Above each side frame of a cable stripper a crossbar holds down a strong spring. Two pillars carry each bar, four in the machine. Heights are from the frame's top face.

- Below: an M10 thread in the frame, 16 mm deep, in the middle of a land 22 mm wide.
- Above: the bar's underside at 69 mm. The bar is 12 mm thick, and a 2 mm cover lies on it; both have 11 mm holes.
- An M10 nut, 8.4 mm high, holds bar and cover. It is undone for every blade change and tightened to 25 N m.
- The spring pushes the bar up with at most 2230 N, shared by two pillars.
- Both pillars of a pair must hold the bar level.
- The shed is unheated and dusty with copper.
- The maker needs 1200 a year.

A pillar is a spacer and a stud in one, so it is turned from a single bright bar. The 16 mm body is exactly 69 mm long between its shoulders, which sets the bar's height and keeps it level. The shoulder stays within the frame's 22 mm land.

The lower stud is 13 mm long and does not reach the bottom of the 16 mm thread, so the shoulder seats first. The round body gives a spanner no hold, and a stiff nut could turn the pillar out of the frame as it is undone. So the lower thread goes in with medium thread locker, and two nuts locked together on the upper stud drive the pillar home; they take 16.8 mm of its 22 mm of thread. The upper stud is 25 mm long: bar, cover and nut take 12 + 2 + 8.4 = 22.4 mm. Behind each thread a 3 mm relief, 7.7 mm in diameter, lets the thread run out before the shoulder.

That neck is the weakest section, 46.6 mm². The spring's 1115 N gives it only 24 MPa, but tightening asks more: 25/(0.2 × 0.010) = 12.5 kN, or 268 MPa. About half the torque, 12.5 N m, also twists the neck, with 139 MPa; together that makes √(268² + 3 × 139²) = 360 MPa. That is above the 235 MPa at which S235 yields, hence drawn C45, which yields above 400 MPa.

CAD program (build123d, mm):

```python
"""Pillar."""

from build123d import *

FRAME_TOP = 822
PILLAR_D, PILLAR_STUD = 16, 25
PILLAR_FOOT = 13  # goes in with medium thread locker, so that the pillar stays as its nut is undone
BAR_Z = 891
PILLAR_HEIGHT = BAR_Z - FRAME_TOP
EDGE = 0.5  # chamfer at the body's two shoulders
RELIEF, RELIEF_UNDER = 3, 2.3  # behind a thread of 1.5 pitch: width, and off the diameter


def stepped(start, *steps, edge=1):
    """Half section of a shaft from start through (diameter, end) steps, with chamfered ends; a third size chamfers the shoulder at that step's end."""
    first, (last, end) = steps[0][0], steps[-1]
    points = [(0, start), (first / 2 - edge, start), (first / 2, start + edge)]
    for (d, z, *bevel), (onward, *_) in zip(steps, steps[1:]):
        if not bevel:
            points += [(d / 2, z), (onward / 2, z)]
        elif d < onward:
            points += [(d / 2, z), (onward / 2 - bevel[0], z), (onward / 2, z + bevel[0])]
        else:
            points += [(d / 2, z - bevel[0]), (d / 2 - bevel[0], z), (onward / 2, z)]
    return [*points, (last / 2, end - edge), (last / 2 - edge, end), (0, end)]


PILLAR = stepped(-PILLAR_FOOT, (10, -RELIEF), (10 - RELIEF_UNDER, 0, EDGE), (PILLAR_D, PILLAR_HEIGHT, EDGE), (10 - RELIEF_UNDER, PILLAR_HEIGHT + RELIEF), (10, PILLAR_HEIGHT + PILLAR_STUD))

with BuildPart() as pillar:
    with BuildSketch(Plane.XZ):
        Polygon(*PILLAR, align=None)
    revolve(axis=Axis.Z)

result = pillar.part
```
